Under the shoulder of a palletizing robot, two webs and a cross wall need a fourth side to make a closed column. This part is that side, and joins column, deck and shoulder drum.

Datum: the waist axis and the floor; x forward, y across, z up. Deck, webs, stop stand and skirts end at x = 377.
- Deck edge: z 230 to 255.4, straight from y = -235 to 325.
- Webs: y -63.9 to -48 and 39.1 to 55, from the deck to the drum.
- Drum: 390 diameter, axis along y at x = 230, z = 620, from y = -160 to 105.
- Stop stand on the deck: y 123 to 173.8, at its front end up to z = 273; it rises behind.
- Far skirt: outer face y = 276, z 170 to 230. Near skirt: lower corner at y = -276, z = 170.
- Cross wall: its middle 315 mm behind this part's.
- Loads: 7,800 N m of twist about z; 10,000 N m tipping forward.
- 120 a year, outdoors at times.

Deck, webs, stop stand and skirts end in one plane, so a single flat plate can close the column: S355, 12.7 mm, laser-cut, welded in and painted.

The closed box encloses about 315 × 103 mm. A twist of 7,800 N m gives a shear flow of 7,800 / (2 × 0.0324 m²) = 120 N/mm, or 9.5 MPa in this plate. Tipping presses it with 10,000 / 0.315 = 32 kN. At the top, where it is only 165 mm wide, that is 15 MPa.

The top edge is at z = 491.9, where the plate's inner face just touches the drum. The drum curves up from there, which leaves an open groove on the outside for the weld. The plate widens downward to spread the load into the deck. On the far side it is still wide enough at z = 273 to back the end of the stop stand. Below the deck it runs on to the far skirt; the near edge is one straight cut to the near skirt's lower corner.

CAD program (CadQuery, mm):

```python
"""Front plate, drawn flat: x is the brief's y, y is its z, and z = 0 is the inner face at the brief's x = 377, with the thickness forward."""

from math import sqrt
import cadquery as cq

T13 = 12.7
T25 = 25.4
SKIM = 3
SHOULDER_X, SHOULDER_Z = 230, 620
DECK_Z = 233  # its seat
DECK_UNDER = DECK_Z - SKIM
DECK_TOP = DECK_UNDER + T25
FRONT_X = 377
SKIRT_Z = 170
SKIRT_Y = 276
DRUM_D = 390
FRONT_TOP = SHOULDER_Z - sqrt((DRUM_D / 2) ** 2 - (FRONT_X - SHOULDER_X) ** 2)
FRONT_TOP_Y, FRONT_FOOT_Y = (-110, 55), 185
outline = [
    (-SKIRT_Y, SKIRT_Z),
    (SKIRT_Y, SKIRT_Z),
    (SKIRT_Y, DECK_UNDER),
    (FRONT_FOOT_Y, DECK_UNDER),
    (FRONT_FOOT_Y, DECK_TOP),
    (FRONT_TOP_Y[1], FRONT_TOP),
    (FRONT_TOP_Y[0], FRONT_TOP),
]
thickness = T13

result = cq.Workplane("XY").polyline(outline).close().extrude(thickness)
```
